Inside a robot joint this hollow shaft carries the motor's magnets and drives a strain-wave gear at 3,000 rpm with up to 0.8 N m, while a 10 mm tube that turns with the joint's output passes through it. Measured from the front face of the rear bearing, positive to the rear, two 15 × 24 × 5 bearings stand at 0 to 5 and −36.4 to −31.4 mm, the 17 mm bore of the magnet ring spans −30 to −2, and the gear's hub, bore 14 H6, spans −50 to −38.5 with a seal in its first 3 mm. Behind the rear bearing two brake washers with 15.1 mm bores and two flats 14.1 mm apart must turn with the shaft up to 10.2, and an M14 × 0.5 nut that loads them with 180 N stops against it at 11.5 and ends at 15.3; 100 are needed a year.

Everything on this shaft has to run true to two bearings and still leave a hole for the tube. I bore it 11 mm, which gives 0.5 mm all round.

That leaves thin walls: 1.5 mm at the gear's seat and 1.1 mm in the thread relief. At the gear's seat 0.8 N m gives only about 2.4 MPa, but press fits and a fine thread on thin walls call for a tough steel, so it is 42CrMo4, turned from bar and drilled through.

Diameters step down from the middle, so each part slides on from its own end. The 16.96 mm seat leaves a bond gap for the magnet ring, and its two ends are the bearings' shoulders. The bearing journals (15.01 mm) and the gear seat (14.03 mm) are ground for light presses.

Two flats 14 mm apart drive the brake washers. They start 0.2 mm inside the rear bearing, so the first washer seats fully. The journal's end stops the nut, with a relief so the thread can run out.

CAD program (FreeCAD, mm):

```python
"""Large rotor shaft. z = 0 is the joint's output face; the rear bearing's front face lies at z = 73.5 (rear_z), and +z runs to the rear."""

import FreeCAD as App
import Part
from FreeCAD import Vector

PRESS = 0.02
BOND = 0.04
BEARING_Z = 6
JOURNAL = 15
ROTOR_BEARING_WIDTH = 5
PRELOAD_ROOM = 0.6
JOURNAL_FLATS = 14
SHAFT_BORE = 11
SHAFT_END = 14
SHAFT_PRESS = 0.03
SHAFT_RELIEF = 1.3
ROTOR_SEAT = 17
SEAL_WIDTH = 3
MOTOR_PLATE = 6
SUPPORT_THICK = 2
SPACER = 4
RING_THICK = 1.5
RING_SHIM = (16, 22, 0.3)
READER_HEIGHT, READING_GAP = 0.9, 0.5  # no part that faces a ring is taller than its reader
RING_GAP = READER_HEIGHT + READING_GAP
FLATS_Z = 4.8
FLOOR_Z = 11
JOURNAL_END_Z = 11.5
BOARD_Z = FLOOR_Z + SUPPORT_THICK + SPACER
MOTOR_RING_Z = BOARD_Z - RING_GAP - RING_THICK
RING_SHIM_Z = MOTOR_RING_Z - RING_SHIM[2]
SHAFT_END_Z = RING_SHIM_Z + RING_THICK

bearing = (50, 80, 13)  # bore, outside, width
cup = (52, 13, 32)  # outside, length, boss
hub = (24, 8, 4, 25, 3)  # screw circle, screws, thread, screw length, thickness of the clamp disc
motor = (56, 32, 30)  # outside, bore, length

bearing_top = BEARING_Z + bearing[2]
cup_z = bearing_top + hub[4] + 0.5
seal_z = cup_z + 1
plate_z = cup_z + cup[1]
stator_z = plate_z + MOTOR_PLATE + 1
front_z = plate_z + MOTOR_PLATE - ROTOR_BEARING_WIDTH + PRELOAD_ROOM
rear_z = stator_z + motor[2] + 1


def revolved(profile):
    """Revolves corners (radius, z) about z."""
    points = [Vector(r, 0, z) for r, z in profile]
    face = Part.Face(Part.makePolygon(points + points[:1]))
    return face.revolve(Vector(0, 0, 0), Vector(0, 0, 1), 360)


def rotor_shaft_profile():
    """The wave generator is pressed onto the ground front end, the magnet ring is bonded in the middle, and the brake retainer screws onto the rear."""
    end, journal, seat, bore = (SHAFT_END + SHAFT_PRESS) / 2, (JOURNAL + PRESS / 2) / 2, (ROTOR_SEAT - BOND) / 2, SHAFT_BORE / 2
    start, front, shoulder, top = seal_z + SEAL_WIDTH + 0.2, front_z + ROTOR_BEARING_WIDTH, rear_z + JOURNAL_END_Z, rear_z + SHAFT_END_Z
    relief, chamfer = (SHAFT_END - 0.8) / 2, 0.3
    return [(bore, start), (end - chamfer, start), (end, start + chamfer),
            (end, plate_z - 0.5), (journal, plate_z - 0.5), (journal, front),
            (seat, front), (seat, rear_z), (journal, rear_z), (journal, shoulder),
            (relief, shoulder), (relief, shoulder + SHAFT_RELIEF), (SHAFT_END / 2, shoulder + SHAFT_RELIEF),
            (SHAFT_END / 2, top - chamfer), (SHAFT_END / 2 - chamfer, top), (bore, top)]


piece = revolved(rotor_shaft_profile())

# two flats drive the brake's friction washer and pressure plate
for x in (-JOURNAL_FLATS / 2 - 2, JOURNAL_FLATS / 2):
    piece = piece.cut(Part.makeBox(2, JOURNAL, JOURNAL_END_Z - FLATS_Z, Vector(x, -JOURNAL / 2, rear_z + FLATS_Z)))

result = piece
Part.show(result)
```
